This cover closes the control head of a flying ball and clamps its circuit board. It spins at 3,600 rpm under a loose cage. Datum: ball centre, z up, bearings from +x.

- Board: top at z = 38.8. Screws 1.4 x 5, heads 2.3 across, go down through it at radius 9, 27° and 207°, and need 3.8 mm below the cover.
- Tray rim: bore 24.5, outside 26, top at z = 39.7.
- Charging socket: 7.5 from the axis at 99°, 8 x 3 at its flared mouth, top at z = 43.7.
- Button: 2.5 across, 6.9 from the axis at 279°, top at z = 44.3, on a 4.5 mm square body up to z = 41.6.
- Cage pivot: a 3.4 mm peg on the axis, down to z = 40.7, moving 0.3 up and down. The 1.5 mm axle runs up into it.
- Cage spokes: the cover must stay below z = 44.

It falls 1.5 m on any side. 300,000 a year.

Falls ask for a tough cover, so it is PP, left translucent and moulded with 0.75 mm walls. A lip 24.3 mm across centres it in the tray and a 26 mm flange covers the rim. The flange stays 0.3 mm above the rim, so the two screw posts press on the board itself. The heads sit in wells with 1.2 mm of plastic under them.

The cage's peg needs the middle. A well 4.6 mm across goes down to z = 40.1, which leaves 0.6 mm round and under the peg, and 0.3 mm when it sits low. A 1.7 mm hole in the well's floor passes the axle.

The socket's window is 8.6 x 3.6 mm, 0.3 mm clear of the flare all round, with a collar up to z = 43.2. The button has a 3.7 mm hole. The top lies at z = 42.5, which just clears the button's body inside and leaves room under the spokes.

The model, in CadQuery:

```python
"""Head cover."""

import math
import cadquery as cq

TOP_PIVOT_R, TOP_PIVOT_Z = 1.7, 40.7  # it reaches into the head and holds 4.8 of the axle; the plug's push takes 2.3 at most
WALL, DRAFT, DEEP_DRAFT, LEAD_IN = 0.75, 0.6, 1, 0.3
CLEAR_D = 1.6
WELL_D = 2.5
AXLE_TOP_D = 1.5
PIVOT_PLAY = 0.2
HEAD_AT = 27
HEAD_R = 13
HEAD_SCREW_R = 9
HEAD_SCREW_GRIP = 1.2
COVER_Z, COVER_FLANGE_TOP, COVER_R, COVER_TOP, COVER_LIP_Z = 40, 40.8, 11.6, 42.5, 39
COVER_MARK_D, COVER_MARK_R, COVER_MARK_AT = 3.8, 7.3, 122
PIVOT_ROOM = 0.6  # round and under the cage's upper pivot
BOARD_AT = 9
BOARD_T = 0.8
BOARD_Z = 38
BOARD_TOP = BOARD_Z + BOARD_T
USB_Y = 7.5
USB_FLARE = (8, 3)
USB_ROOM = 0.3
USB_COLLAR_TOP = 43.2
BUTTON_Y = -6.9
BUTTON_D = 2.5


def tan(degrees):
    return math.tan(math.radians(degrees))


def turned(outline):
    """Outlines of (r, z) revolved about the axle."""
    return cq.Workplane("XZ").polyline(outline).close().revolve(360, (0, 0, 0), (0, 1, 0))


def post(r, tip, root, draft=DRAFT):
    """A drafted boss or core pin: radius r at the height tip, growing toward root."""
    return turned([(0, tip), (r, tip), (r + abs(root - tip) * tan(draft), root), (0, root)])


def bore(d, mouth, end):
    """A hole with a lead-in at its mouth."""
    way = math.copysign(1, end - mouth)
    return turned([(0, mouth), (d / 2 + LEAD_IN * 0.7, mouth), (d / 2, mouth + way * LEAD_IN), (d / 2, end), (0, end)])


def pair(body, r, start=0):
    """Two places opposite each other in the head's frame."""
    return cq.Workplane("XY").polarArray(r, HEAD_AT + start, 360, 2).eachpoint(lambda loc: body.val().moved(loc))


def cover_outline(inset, bottom):
    return [(0, bottom), (COVER_R - inset + 0.05, bottom), (COVER_R - inset - 0.1, COVER_TOP - inset), (0, COVER_TOP - inset)]


def socket_block(size, corner, bottom, height):
    """A rounded block standing at the USB socket."""
    return (
        cq.Workplane("XY", origin=(USB_Y, 0, bottom))
        .rect(*size)
        .extrude(height)
        .edges("|Z")
        .fillet(corner)
        .rotate((0, 0, 0), (0, 0, 1), BOARD_AT + 90)
    )


def make_head_cover():
    seat, lip = BOARD_TOP + HEAD_SCREW_GRIP, HEAD_R - WALL - 0.12
    well_r, well_z = TOP_PIVOT_R + PIVOT_ROOM, TOP_PIVOT_Z - PIVOT_ROOM
    window = [size + 2 * USB_ROOM for size in USB_FLARE[::-1]]

    cover = turned(cover_outline(0, COVER_Z)).edges(">Z").fillet(0.8)
    cover = cover.union(
        turned([(0, COVER_LIP_Z), (lip - LEAD_IN, COVER_LIP_Z), (lip, COVER_LIP_Z + LEAD_IN), (lip, COVER_Z), (HEAD_R, COVER_Z),
                (HEAD_R - 0.05, COVER_FLANGE_TOP - 0.3), (HEAD_R - 0.35, COVER_FLANGE_TOP), (0, COVER_FLANGE_TOP)])
    )
    cover = cover.cut(turned(cover_outline(WALL, COVER_LIP_Z)))

    cover = cover.union(post(well_r + WALL, well_z - WALL, COVER_TOP - WALL, DEEP_DRAFT))  # a well for the cage's pivot
    cover = cover.cut(post(well_r, well_z, COVER_TOP, DEEP_DRAFT))
    cover = cover.cut(bore(AXLE_TOP_D + PIVOT_PLAY, well_z - WALL, well_z))

    cover = cover.union(pair(post(COVER_MARK_D / 2, COVER_TOP + 0.1, COVER_TOP, 30), COVER_MARK_R, COVER_MARK_AT))

    cover = cover.union(pair(post(WELL_D / 2 + 0.7, BOARD_TOP, COVER_TOP - WALL), HEAD_SCREW_R))
    cover = cover.cut(pair(post(WELL_D / 2, seat, COVER_TOP), HEAD_SCREW_R))
    cover = cover.cut(pair(post(CLEAR_D / 2, seat, BOARD_TOP, 0), HEAD_SCREW_R))

    collar = [size + 2 * WALL for size in window]
    cover = cover.union(socket_block(collar, 0.9, COVER_TOP, USB_COLLAR_TOP - COVER_TOP))  # collar round the socket
    cover = cover.cut(socket_block(window, 0.3, COVER_FLANGE_TOP, 3))

    button = (
        cq.Workplane("XY", origin=(-BUTTON_Y, 0, COVER_FLANGE_TOP))
        .circle(BUTTON_D / 2 + 0.6)
        .extrude(3)
        .rotate((0, 0, 0), (0, 0, 1), BOARD_AT - 90)
    )
    return cover.cut(button)


result = make_head_cover()
```
